- Replaceable ring against which a glue valve's pin shuts.
- Datum: a shoulder in the valve barrel, facing down, with a 9 mm bore above it.
- Around the ring: a 15 mm recess.
- Below: a cap screwed into an M16 x 1 thread, through whose 14.92 mm bore the ring goes in. The cap's end face, 12 to 14.5 mm in diameter, clamps the ring. The cap bottoms when that face is 3.5 from the shoulder.
- Pin: 4 mm, passing through. Its screwed-on head, of 7.94 mm hexagon bar, has a 45 degree cone, 5 mm at the small end and whole up to 7.94 mm, which shuts upward and opens 2 mm down.
- Closing force: 33 N without air, up to 196 N with it.
- Silicone glue at up to 7 bar; the outlet beyond is 2.5 mm in bore.
- 200 a year, plus spares.

Cured silicone peels off PTFE, and the soft ring seals without lapping, so I turn it from PTFE rod, with the cone and the bore in one operation.

It is 4 mm thick. The cap would bottom at 3.5, so it always squeezes the ring first and seals the joint as well. Outside it is 14.9 mm, which just passes the cap's thread and is an easy push into the recess, which then keeps it from spreading.

The 6.4 mm bore leaves 20 mm² round the pin, four times the outlet's area. Its lower edge has a 45 degree cone, 0.5 mm high, to match the pin's head.

That cone is narrow, about 11 mm² in plan. At 196 N it sees 18 MPa, and PTFE creeps at that. The contact will widen in use to the flats of the pin's head, at 7.94 mm. There it has 17 mm² and still sees 11 MPa, so the ring goes on creeping, only more slowly. I accept this, as the ring is cheap and can be changed once the cap and the pin's head are off.

The part in CadQuery (millimetres):

```python
"""Valve seat. z = 0 is its lower face, which the cap clamps; its top, at SEAT_H, lies against the barrel's shoulder."""

import cadquery as cq

OUTLET_THREAD = 16
SEAT_H = 4
SEAT_BORE = 6.4


def half_section(*points):
    """The outline (diameter, height) of a round piece, to revolve about z."""
    return cq.Workplane("XZ").polyline([(d / 2, z) for d, z in points]).close()


def make_valve_seat():
    return half_section(
        (SEAT_BORE + 1, 0),
        (OUTLET_THREAD - 1.1, 0),
        (OUTLET_THREAD - 1.1, SEAT_H),
        (SEAT_BORE, SEAT_H),
        (SEAT_BORE, 0.5),
    ).revolve(360, (0, 0, 0), (0, 1, 0))


result = make_valve_seat()
```
